This sheet, stacked 114 mm high, is the iron core of a servo motor's rotor. It carries magnet flux, and 30 N m peak torque to the shaft. Angles are from the key's centre line.

- Shaft: 32.05 mm (r6). The key is 6 mm wide, its top 18.5 mm from the axis, and runs through both halves of the core.
- Magnets: two rows, each over half the core, with eight tiles in a row. They are glued at radius 34.05, with 1.9 mm between neighbours, and must be placed without a jig.
- One row is turned 7.5° from the other, to cancel cogging.
- The stator's sheets, as many as these, are 0.5 mm thick and have a bore of 78.6 mm.

Tooling money is short. A motor takes 228 sheets, so about 2.7 million are needed a year.

The stator's sheets leave a disc in their bore that would be scrap. A 68 mm rotor sheet, 70 over its ribs, fits into it. So I punch it from the same 0.5 mm electrical steel, M400-50A, in the same die, and it costs no strip.

Eight ribs, 1.8 mm wide and 1 high, stand between the tiles and place them with 0.05 mm on each side.

The 7.5° offset needs no second sheet. The middle between two ribs lies 3.75° off the keyway, so a sheet turned over lies 3.75° the other way. Half the core is stacked turned over, and the one straight key sets the offset.

The bore is 32 mm, +0.03/-0.04, and goes onto the shaft hot. The keyway is 6.06 wide and ends 0.6 mm above the key, so the key locates by its sides only. Its corners have a 0.6 mm radius.

The model, in CadQuery:

```python
"""Rotor lamination. The middle between two ribs lies half the skew off the keyway, so the rear half of the core is the front half turned over"""

import cadquery as cq

FIT = 0.06  # what the keyway is wider than the key
KEY_W = 6
KEYWAY_DEEP = 3.5
CORE_BORE = 32
SHEET = 0.5
POLES, SKEW, CORE_D = 8, 7.5, 68
PIP_W, PIP_H = 1.8, 1  # the ribs between the magnets
KEYWAY_TOP, KEYWAY_R = CORE_BORE / 2 - KEYWAY_DEEP + KEY_W + 0.6, 0.6
PIP_ANGLE = 180 / POLES + SKEW / 2

pip = cq.Workplane("XY").box(2 * PIP_H, PIP_W, SHEET).edges("|Z").fillet(0.6)
pips = (
    cq.Workplane("XY")
    .polarArray(CORE_D / 2, PIP_ANGLE, 360, POLES)
    .eachpoint(lambda loc: pip.val().moved(loc))
)

keyway = (
    cq.Workplane("XY")
    .box(KEY_W + FIT, KEYWAY_TOP, SHEET)
    .edges("|Z")
    .fillet(KEYWAY_R)
    .translate((0, KEYWAY_TOP / 2, 0))
)

sheet = (
    cq.Workplane("XY")
    .circle(CORE_D / 2)
    .circle(CORE_BORE / 2)
    .extrude(SHEET / 2, both=True)
    .union(pips)
    .cut(keyway)
)

result = sheet
```
